- Carries a lamp's light forward from its column, slides to set the height and hides the mains cord.
- Datum: centre of the arm's lower end.
- The lowest 302 mm run in a guide with a 13 mm bore, 98 mm long.
- A plastic bush covers the lowest 24 mm, in a 12.8 mm socket. Two opposed screws fix it from left and right, 12 mm above the datum, with dog points 2.5 mm across and 1 mm long.
- At the other end a vertical tube, 12.7 mm outside, is welded on in a sharp mitred corner. The axes meet 758 mm above and 198 mm forward of the datum.
- The flat cord is 6.3 × 3.6 mm and is pulled through.
- The head weighs 0.8 kg, and someone may pull down with 50 N at the forward end.
- 1,200 a year, for living rooms.

A single bent tube serves as slide, bracket and cord duct. It is S235, 12.7 mm outside with a 1.2 mm wall. The 10.3 mm bore passes the cord with room to draw it round the bend.

A pull of 50 N at 198 mm, with the head's own weight, makes about 11.5 N·m. On a section modulus of 114 mm³ that is 101 MPa, less than half the yield stress.

One bend of 120 mm radius turns the tube forward. It leaves 638 mm straight below, far more than the guide needs, and 78 mm straight before the corner. The end is ground to 45 degrees for the weld.

Two 2.6 mm holes take the dog points. These are shorter than the wall is thick, so they never reach the cord. The lower rim is chamfered 0.4 mm. Polishing and brass plating follow welding, so the corner looks continuous.

CAD program (CadQuery, mm):

```python
"""Arm."""

import cadquery as cq

EDGE = 0.4
RING_T = 3
RING_Z = 613
CUFF_L = 54
CUFF_Z = RING_Z + RING_T
SPIGOT_L = 26
SLEEVE_Z = CUFF_Z + CUFF_L
RISE = 171
BUSH_SOCKET = 24
DOG_HOLE = 2.6
BUSH_Z = SLEEVE_Z - SPIGOT_L - RISE
ARM_D = 12.7
BEND_R = 120
REACH = 198
ELBOW_Z = 1207
ARM_WALL = 1.2
ARM_Z, SET_Z = BUSH_Z - BUSH_SOCKET, BUSH_Z - BUSH_SOCKET / 2
ARM_H = ELBOW_Z - ARM_Z
ARM_BORE = ARM_D - 2 * ARM_WALL


path = (
    cq.Workplane("YZ")
    .moveTo(0, 0)
    .lineTo(0, ARM_H - BEND_R)
    .tangentArcPoint((-BEND_R, ARM_H), relative=False)
    .lineTo(-REACH - ARM_D, ARM_H)
)
arm = cq.Workplane("XY").circle(ARM_D / 2).circle(ARM_BORE / 2).sweep(path)

# mitre
mitre = (
    cq.Workplane("YZ")
    .polyline([
        (-REACH - 2 * ARM_D, ARM_H - 2 * ARM_D),
        (-REACH + 2 * ARM_D, ARM_H + 2 * ARM_D),
        (-REACH - 2 * ARM_D, ARM_H + 2 * ARM_D),
    ])
    .close()
    .extrude(ARM_D, both=True)
)
arm = arm.cut(mitre)

arm = arm.faces("<Z").edges(cq.selectors.RadiusNthSelector(-1)).chamfer(EDGE)

dog_hole = (
    cq.Workplane("YZ", origin=(0, 0, SET_Z - ARM_Z))
    .circle(DOG_HOLE / 2)
    .extrude(ARM_D, both=True)
)
arm = arm.cut(dog_hole)

result = arm
```
